Datum: the top of the tank's bottom plate, at the middle of its width, on the face of the flat plate that closes the tank towards the truck. X points away from that plate, Y inboard, Z up (mm).
- Forms the side walls of a forklift's oil tank. The flat plate at X 0 closes the fourth side; a bottom and a lid 678 apart close the ends. All are steel.
- It must hold 30 litres, of which the cylinders draw 18.
- Room: 270 wide. A sloping hood limits the depth to 250 at the inboard side and 185 at the outboard side.
- A return filter of diameter 80 hangs inside at X 100, Y -50.
- A suction spout, diameter 31.8, leaves on the inboard side at X 150, Z 50.
- Pressure: up to 0.2 bar.
- Oil-tight, in a vibrating truck.
- 200 a year.

Volume comes first. A rectangular tank would have to stop at the hood's shallow side, so the rear wall slants with the hood: 240 deep inboard, 175 outboard, 255 wide. Inside the walls that gives about 52,800 mm² x 678 = 35.8 litres, enough for 30 litres of oil with the filter and some air.

The shell is one laser-cut sheet of 3 mm S355 with three bends of 6 inside radius. The open side faces the flat plate, so no wall is doubled there and the only upright seams are the two along that plate.

The widest flat wall is 240. At 0.2 bar, held at both edges, it sees 0.5 x 0.02 x (240/3)² = 64 N/mm² and bulges about 0.3 mm, so it needs no ribs. The spout's hole is 32 wide and cut with the blank.

The part in build123d (millimetres):

```python
"""Tank shell. The origin is the brief's datum, but the axes are turned half a turn about Z: here X points towards the flat plate and Y outboard."""

import math
from build123d import *

TANK_W = 255
TANK_H = 705
TANK_T = 3
TANK_FLOOR_T = 12
TANK_LID_T = 15
TANK_DEEP, TANK_SHALLOW, TANK_KNEE = 240, 175, 60
SUCTION_AT = (-150, 50)
SPOUT_D = 32
HANGING = (Align.CENTER, Align.CENTER, Align.MAX)


def facing(point, way, x_dir=None):
    """A place at the point whose z axis points that way."""
    return Plane(origin=point, z_dir=way, x_dir=x_dir).location


def outboard(x, y, z, side):
    """A place on a side face: z points outward, y up."""
    return facing((x, side * y, z), (0, side, 0), (-side, 0, 0))


def rounded_run(corners, closed):
    """Lines through corners (u, v), with a tangent arc at each corner (u, v, radius)."""
    spots, stops = [Vector(*c[:2]) for c in corners], []
    for k, corner in enumerate(corners):
        here = spots[k]
        if len(corner) == 2:
            stops.append([here])
            continue
        back, on = (spots[k - 1] - here).normalized(), (spots[(k + 1) % len(spots)] - here).normalized()
        half, radius = math.radians(back.get_angle(on)) / 2, corner[2]
        leg = radius / math.tan(half)
        stops.append([here + back * leg, here + (back + on).normalized() * (radius / math.sin(half) - radius), here + on * leg])
    edges = []
    for stop, after in zip(stops, stops[1:] + ([stops[0]] if closed else [None])):
        if len(stop) == 3:
            edges.append(Edge.make_three_point_arc(*stop))
        if after and (after[0] - stop[-1]).length > 1e-6:
            edges.append(Edge.make_line(stop[-1], after[0]))
    return Wire(edges)


def outline(*corners):
    """The face inside corners (u, v) or (u, v, radius)."""
    area = sum(a[0] * b[1] - b[0] * a[1] for a, b in zip(corners, corners[1:] + corners[:1]))
    return Face(rounded_run(corners if area > 0 else corners[::-1], True))


def strip(corners, t, radius=None):
    """The section of a folded sheet: one face runs through the corners, the metal lies to its left. A corner's third number is its inside radius."""
    spots = [Vector(*c[:2]) for c in corners]
    ways = [(b - a).normalized() for a, b in zip(spots, spots[1:])]
    near, far = [], []
    for k, corner in enumerate(corners):
        before, after = ways[max(k - 1, 0)], ways[min(k, len(ways) - 1)]
        other = spots[k] + Vector(-before.Y - after.Y, before.X + after.X) * (t / (1 + before.dot(after)))
        inside, turn = corner[2] if len(corner) > 2 else radius, before.cross(after).Z
        bend = 0 < k < len(ways)
        near.append((*corner[:2], inside + t * (turn > 0)) if bend else corner)
        far.append((other.X, other.Y, inside + t * (turn < 0)) if bend else (other.X, other.Y))
    return outline(*near, *far[::-1])


def drilled(d, depth, places):
    with Locations(*places):
        Cylinder(d / 2, depth, align=HANGING, mode=Mode.SUBTRACT)


def tank_corners(inset):
    half = TANK_W / 2 - inset
    return [(0, half), (inset - TANK_SHALLOW, half), (inset - TANK_DEEP, TANK_KNEE - TANK_W / 2), (inset - TANK_DEEP, -half), (0, -half)]


with BuildPart() as shell:
    extrude(strip(tank_corners(0), TANK_T, 2 * TANK_T), TANK_H - TANK_FLOOR_T - TANK_LID_T)
    drilled(SPOUT_D, TANK_T, [outboard(SUCTION_AT[0], TANK_W / 2, SUCTION_AT[1], -1)])

result = shell.part
```
